A valve stem of 13.9 mm needs a bearing just above the rubber-lined waterway, where it pushes sideways with about 1,000 N and turns only by hand. The bearing is pressed down through a 20.5 mm bore in cast iron into a 19 mm H7 bore; from the step between the two, the rubber liner begins 18 mm further down and must be backed there without being crushed. At the 15 bar shell test the rubber can push it up with as much as 425 N, and there is no room or access for a fastener; we need 5,000 a year.

Nothing but its fit can hold this bush down, so the fit leads the design. The outside is turned to 19.05 mm, h6, and gauged on every piece. I estimate that even the loosest pair holds about 1,100 N, well over the 425 N from the rubber; a push-out test should confirm it.

A collar, 20.2 mm across and 2 mm thick, meets the step in the bore. It sets the depth, so the press can't drive the bush into the liner. The sleeve below it is 18 mm long and ends where the rubber starts.

Phosphor bronze carries the load easily: 1,000 N over 14 × 20 mm is under 4 MPa. The bore is 14.04 mm before pressing and about 14 mm after. The foot has a lead-in taper 1.5 mm long. The whole piece is turned from bar, bore and outside in one chucking, so that they run true.

The part in OpenSCAD (millimetres):

```openscad
// Neck bush, upright, with its foot at z = 0; the step in the bore is at z = 18.

$fn = 96;

BUSH_SEAT = 19;
MOUTH_EDGE = 0.3;
STEM_D = 14;
PRESS = 0.04;
BUSH_L = 20;
COLLAR_D = 20.2;
COLLAR_H = 2;
NECK_PRESS = 0.05;  // its fit alone holds the neck bush against the liner's thrust
PRESS_LEAD = [0.4, 1.5];

// The bore is as much over size as pressing closes it.
module bush(seat, bore, length, collar) {
    seat_r = (seat + NECK_PRESS) / 2;
    bore_r = (bore + PRESS) / 2;

    rotate_extrude()
        polygon([
            // up the outside
            [seat_r - PRESS_LEAD[0], 0],
            [seat_r, PRESS_LEAD[1]],
            [seat_r, length - COLLAR_H],
            [collar / 2, length - COLLAR_H],
            [collar / 2, length],
            // down the bore
            [bore_r + MOUTH_EDGE, length],
            [bore_r, length - MOUTH_EDGE],
            [bore_r, MOUTH_EDGE],
            [bore_r + MOUTH_EDGE, 0]
        ]);
}

bush(BUSH_SEAT, STEM_D, BUSH_L, COLLAR_D);
```
